On each side of a small powered slide a member must link the rear bracket to the front bar, and keep hands away from the moving plate's side edges.

- The faces it joins are flat, parallel and 327 mm apart.
- Each offers one M5 screw, on this member's centre line.
- The slide's plate passes with its edge 14 mm from that centre line, and must not touch. A gap too narrow for a fingertip is wanted. The plate's underside lies 3 mm above the centre line, its top 15 mm.
- Weight at the front end: allow 15 N on each member, as if nothing else helped. Sag there under 0.5 mm.
- Visible to the public, indoors.
- Yearly need: 40.

I use 20 mm slotted aluminium profile, because its hollow core sits exactly where the screws arrive. Sawn to 327 mm and tapped M5, 15 mm deep at both ends, it needs no brackets. The profile comes anodised, which suits a visible part.

Half its width is 10 mm, so 4 mm remain to the moving plate. But the bar's top lies only 10 mm above the centre line, and the plate's 15 mm: alone, the bar would leave the upper 5 mm of the moving edge within reach of a hand. So a second piece lies on each bar and brings it level with the plate, with the same gap of 4 mm. Of its designer I ask an aluminium strip, 20 × 5 mm and 327 mm long, anodised like the profile and with its edges broken. It needs three holes countersunk for M4 on its centre line, one in the middle and one 140 mm to each side. M4 × 10 screws hold it to drop-in nuts in the bar's top slot; they reach 5 mm into the slot, which is 6 mm deep. The bar needs no machining for this, so the program below builds the bar alone. The slide must not run before the strips are on.

Taken as a cantilever, the bar sags by 15 × 327³ / (3 × 69,000 × 7,200) = 0.35 mm. The same load makes 4,900 N mm at the rear joint. Across 10 mm from the screw to the edge of the end face that is 490 N of pull, which a tightened M5 holds with ease. The strip's own 87 g, spread along the bar, adds less than 0.01 mm to the sag and 14 N to the pull.

One central screw does not stop the bar from turning; only the clamped end faces do. I accept that, as nothing twists it in use.

The part in CadQuery (millimetres):

```python
"""Arm side bar."""

import cadquery as cq

BAR, BAR_R, BAR_CORE = 20, 1.5, 4.2  # profile 20, slot 6
BAR_SLOT = [(3.1, 0), (3.1, 1.6), (5.5, 1.6), (5.5, 3.3), (2.8, 6)]  # half a slot: across, deep
SIDES = (-1, 1)
ARM_L = 327
SIDE_BAR_TAP = 15  # M5 in both ends


def slot_outline(half):
    """A T-slot that opens toward +x, its mouth at the origin."""
    return [(-deep, across) for across, deep in half] + [(-deep, -across) for across, deep in reversed(half)]


bar = (
    cq.Workplane("XY")
    .box(BAR, BAR, ARM_L)
    .edges("|Z")
    .fillet(BAR_R)
    .faces(">Z")
    .workplane(origin=(0, 0, 0))
    .hole(BAR_CORE)
)

slot = (
    cq.Workplane("XY", origin=(BAR / 2, 0, -ARM_L / 2))
    .polyline(slot_outline(BAR_SLOT))
    .close()
    .extrude(ARM_L)
)
for i in range(4):
    bar = bar.cut(slot.rotate((0, 0, 0), (0, 0, 1), 90 * i))

for s in SIDES:
    tap = cq.Workplane("XY", origin=(0, 0, s * ARM_L / 2)).circle(5 / 2).extrude(-s * SIDE_BAR_TAP)  # M5
    bar = bar.cut(tap)

result = bar
```
